A measuring machine of 270 kg stands on a frame with four corner legs. This is the leg for the two rear corners.

- Length 627 mm; heights below count from its lower end.
- Horizontal rails, 40 mm square, butt against its front and one side, with their axes at 20 and 607 mm. Faces should end flush with them.
- A foot plate of 50 x 47 mm closes the lower end.
- The cabinet's back sheet lies flat on its rear face.
- At one corner, two pads for a 5 kg screen arm sit on the leg's sides, from 490 to 584 mm.
- Worst load: the machine plus 500 N of leaning, carried by two diagonal legs on an uneven floor, about 1,600 N each.
- Indoors, in a dry room.
- 240 a year.

Everything that meets this leg needs a flat face to be welded to, and the rails are 40 mm square. So I use square tube of the same 40 mm in S235: faces end flush, and back sheet and pads lie flat without packing.

The wall is 3 mm. The section is about 430 mm², so 1,600 N gives 3.7 MPa. Strength doesn't decide the wall; welding does, because thin tube burns through easily where rails, plate and pads come together.

The leg is sawn square to 627 mm and has no holes. Both corners take the same piece, as the pads are welded on from outside. It gets its powder coat with the finished frame, since a coat applied earlier would burn off at every weld.

CAD program (build123d, mm):

```python
"""Rear leg, upright along z. The origin is in the middle of its length: the lower end, from which the brief counts heights, lies at z = -313.5."""

from functools import cache
from build123d import *

UP = (0, 0, 1)
RIGHT = (1, 0, 0)
BACK = (0, 1, 0)
CUT = Mode.SUBTRACT


def both(half, middle=0):
    return (middle - half, middle + half)


TUBE, TUBE_WALL = 40, 3  # frame
FRAME_BOTTOM = 108
FRAME_TOP = 735


def across(axis, at):
    """The sketch plane square to an axis. Its coordinates are (y, z), (x, z) or (x, y)."""
    return {"x": Plane.YZ.offset(at), "y": Plane.XZ.offset(-at), "z": Plane.XY.offset(at)}[axis]


def push(sketch, axis, span, mode=Mode.ADD):
    """Extrudes a flat sketch along an axis, between two coordinates."""
    extrude(across(axis, min(span)) * sketch, abs(span[1] - span[0]), dir={"x": RIGHT, "y": BACK, "z": UP}[axis], mode=mode)


def outline(points):
    """A sketch through corners (u, v) or (u, v, radius)."""
    with BuildSketch() as sketch:
        Polygon(*[point[:2] for point in points], align=None)
        for u, v, radius in [point for point in points if len(point) == 3]:
            fillet(sketch.vertices().sort_by_distance((u, v, 0))[0], radius)
    return sketch.sketch


def prism(axis, points, span, mode=Mode.ADD):
    push(outline(points), axis, span, mode)


def rounded(us, vs, radius):
    """The corners of a rounded rectangle, anticlockwise."""
    return [(us[0], vs[0], radius), (us[1], vs[0], radius), (us[1], vs[1], radius), (us[0], vs[1], radius)]


def corner(before, here, after):
    """The mitre that shifts a corner one unit to the left of its path, and whether the path turns left there."""
    ways = [(Vector(b[:2]) - Vector(a[:2])).normalized() for a, b in ((before, here), (here, after)) if a and b]
    first, last = (Vector(-way.Y, way.X) for way in (ways[0], ways[-1]))
    return (first + last) / (1 + first.dot(last)), first.cross(last).Z > 0


def inset(points, by):
    """An anticlockwise outline, moved inward."""
    moved = []
    for before, here, after in zip(points[-1:] + points[:-1], points, points[1:] + points[:1]):
        mitre, left = corner(before, here, after)
        moved.append((here[0] + mitre.X * by, here[1] + mitre.Y * by, *(r - by if left else r + by for r in here[2:])))
    return moved


def box_tube(axis, length, height=TUBE, wall=TUBE_WALL):
    section = rounded(both(TUBE / 2), both(height / 2), wall + 1)
    prism(axis, section, both(length / 2))
    prism(axis, inset(section, wall), both(length / 2), CUT)


@cache
def make_rear_leg():
    with BuildPart() as leg:
        box_tube("z", FRAME_TOP - FRAME_BOTTOM)
    return leg.part


result = make_rear_leg()
```
